Two copper plates at up to 600 V lie face to face, 0.76 mm apart; keep them insulated. Take x from the middle and y from the lowest bolt row. The rear, plus plate covers x ±225, y 18 to 210; the front, minus plate x ±225, y -10 to 210. At the right and top edges each has tabs that run on past the other.

Minus bolts stand in round spacers of 15 mm, as high as the plus plate and the gap together, at y 0 (x ±33, ±129, ±195) and y 150 (x -137, 25, 187). Plus bolts, with 14 mm washers, are at y 28 (the same six x) and y 150 (x -187, -25, 137). The minus plate has 38 mm openings round the plus bolts, the plus plate 44 mm ones round the upper minus spacers. Level with the gap, three phase bars begin at y -18 and run down. Creepage must be at least 8.9 mm everywhere. The plates get warm and are clamped hard. 300 a year.

The spacers take the bolts' force and keep the gap, so the sheet is hardly squeezed. But a soft film would sag where it stands out past the plates, and would not hold its place on the spacers, so this is a sheet of G10 glass-epoxy laminate, 0.76 mm thick to fill the gap.

At the sides and the top it stands 14 mm beyond the plates, so the way round its edge is at least 14 mm, even where a tab runs on past it. At the foot, where the plus plate ends higher up, 6 mm beyond the minus plate is enough. There the sheet ends 2 mm short of the phase bars; a rim of 14 mm would run into them. The bars too can be 600 V from the minus plate, and are 6 + 2 = 8 mm from it. But the 2 mm of air breaks the way over the surface, so these 8 mm are clearance, not creepage, and for that 5.5 mm is enough even with surges of 6 kV.

The nine holes for the plus bolts are 16 mm, to pass their washers, and leave 11 mm to the edge of the minus plate's openings. The nine others are 15.4 mm. They fit closely on the minus spacers and locate the sheet without any fastener. The tightest path runs from the lowest spacers to the plus plate's edge: 18 - 7.5 = 10.5 mm.

The outline and holes are routed in one set-up. A laser would char the edges, and char conducts.

The model, in build123d:

```python
"""Link insulation. The plates' middle is at x = -70; y counts from the lowest bolt row, and z = 0 is the face on the plus plate."""

from build123d import *

PHASE_MID, PHASE_PITCH = -70, 162
PHASES = [PHASE_MID + k * PHASE_PITCH for k in (-1, 0, 1)]
IGBT_TERMINAL = 28
IGBT_PAIR = (-33, 33)
CAN_Y = 150
CAN_TERMINAL = 25
FOIL = 0.76
LINK_HALF = 225
LINK_TOP = 210
LINK_SPACER = 15
FOIL_RIM = 14
FOIL_HOLE = 16
ORIGIN = [(0, 0)]
UP = (Align.CENTER, Align.CENTER, Align.MIN)


def rod(d, z0, z1, at=ORIGIN, on=Location(), mode=Mode.ADD):
    with Locations(*[on * Pos(x, y, min(z0, z1)) for x, y in at]):
        Cylinder(d / 2, abs(z1 - z0), align=UP, mode=mode)


def bore(d, z0, z1, at=ORIGIN, on=Location()):
    rod(d, z0, z1, at, on, Mode.SUBTRACT)


def slab(w, h, z0, z1, at=ORIGIN, r=0, on=Location(), mode=Mode.ADD):
    with BuildSketch(Plane(on * Pos(0, 0, z0)), mode=Mode.PRIVATE) as outline:
        with Locations(*at):
            RectangleRounded(w, h, r) if r else Rectangle(w, h)
    extrude(outline.sketch, amount=z1 - z0, mode=mode)


MODULES = [(x + dx, 0) for x in PHASES for dx in IGBT_PAIR]
CANS = [(x, CAN_Y) for x in PHASES]
PLUS_BOLTS = [(x, IGBT_TERMINAL) for x, _ in MODULES] + [(x - CAN_TERMINAL, y) for x, y in CANS]
MINUS_BOLTS = MODULES + [(x + CAN_TERMINAL, y) for x, y in CANS]

low, high = -16, LINK_TOP + FOIL_RIM
with BuildPart() as sheet:
    slab(2 * (LINK_HALF + FOIL_RIM), high - low, 0, FOIL, [(PHASE_MID, (low + high) / 2)], r=5)
    bore(FOIL_HOLE, 0, FOIL, PLUS_BOLTS)
    bore(LINK_SPACER + 0.4, 0, FOIL, MINUS_BOLTS)

result = sheet.part
```
